On a knee exercise lever, a short arm reaches sideways behind the calf and bears the cuff. Lengths run along this arm, from where its axis meets that of the bar before it.

- That bar is 25.4 mm square steel and joins at a right angle. The corner must be flush.
- A 6 mm steel plate for the calf lies on the arm's face on the inside of the corner, from 54 to 226 mm. The plate's middle, where the leg pushes, is 21 mm to the side of the arm's axis.
- The plate has two strap slots, at 66 to 72 and 208 to 214 mm. The outer slot must stay open.
- At the inner slot a 2 mm strap turns round the plate's edge bar, from 54 to 66 mm, between plate and arm.
- The leg pushes square to the plate with up to 2.7 kN, centred at 140 mm.
- 300 a year.

The joint asks for the same 25.4 mm square bar, so I check whether it is strong enough. At the corner the leg's push bends it with 2.7 kN × 140 mm = 378 Nm. Over a modulus of 2,731 mm³ that is 138 MPa. The push also twists the arm with 2.7 kN × 21 mm = 57 Nm, which is 17 MPa of shear. Together they make an equivalent stress of 141 MPa, comfortable in S355 even beside a weld.

The bar is sawn with a 45 degree mitre at the corner and square at 205 mm, which leaves the outer slot free by 3 mm. The strap needs a way under the plate, so a relief 3.5 mm deep is milled in that face, at full depth from 51 to 71 mm. Its ends run out in 6 mm radii to avoid a notch in a bent bar. There 21.9 mm of depth remains, and the stress is about 118 MPa from bending and 124 MPa with the twist, less than at the corner. The relief therefore costs no strength overall.

The model, in build123d:

```python
"""Cuff carrier."""

from functools import cache
from build123d import *

Y = Vector(0, 1, 0)
Z = Vector(0, 0, 1)
SQUARE = 25.4
SQUARE_R = 2
CARRIER_L = 205
CUFF_Z = 140
CUFF_R = 60
CUFF_PAD_T = 10
WEB_T = 2


def outline(points, plane=Plane.XY):
    """A sketch through corners (u, v) or (u, v, radius)."""
    corners = [p[:2] for p in points]
    clockwise = sum(a[0] * b[1] - a[1] * b[0] for a, b in zip(corners, corners[1:] + corners[:1])) < 0
    with BuildSketch() as sketch:
        Polygon(*(corners[::-1] if clockwise else corners), align=None)
        for p in points:
            if len(p) > 2:
                fillet(sketch.vertices().sort_by_distance((*p[:2], 0))[0], p[2])
    return plane * sketch.sketch


def mitred(length, start=None, end=None):
    """One-inch bright square bar along z; start and end are the ways in which it goes on round a mitre."""
    with BuildPart() as part:
        with BuildSketch(Plane.XY.offset(-SQUARE)):
            RectangleRounded(SQUARE, SQUARE, SQUARE_R)
        extrude(amount=length + 2 * SQUARE)
        split(bisect_by=Plane((0, 0, 0), z_dir=Z - start if start else Z), keep=Keep.TOP)
        split(bisect_by=Plane((0, 0, length), z_dir=Z + end if end else Z), keep=Keep.BOTTOM)
    return part.part


@cache
def make_cuff_carrier():
    """A relief lets the strap pass behind the bracket's inner bar"""
    with BuildPart() as part:
        add(mitred(CARRIER_L, start=-Y))
        (near, far), floor = STRAP_RELIEF, STRAP_ROOM - SQUARE / 2
        corners = [(-SQUARE, near - RUN_OUT_R), (floor, near - RUN_OUT_R, RUN_OUT_R), (floor, far + RUN_OUT_R, RUN_OUT_R), (-SQUARE, far + RUN_OUT_R)]
        extrude(outline(corners, Plane.YZ), SQUARE, both=True, mode=Mode.SUBTRACT)
    return part.part


STRAP_ROOM = 3.5
CUFF_SLOT = 6
CUFF_BAR = 12
STRAP_R = CUFF_R + CUFF_PAD_T
STRAP_MID = STRAP_R + WEB_T / 2
BRACKET_HALF = STRAP_MID + CUFF_SLOT / 2 + CUFF_BAR
STRAP_RELIEF, RUN_OUT_R = (CUFF_Z - BRACKET_HALF - 3, CUFF_Z - STRAP_R + 1), 6

result = make_cuff_carrier()
```
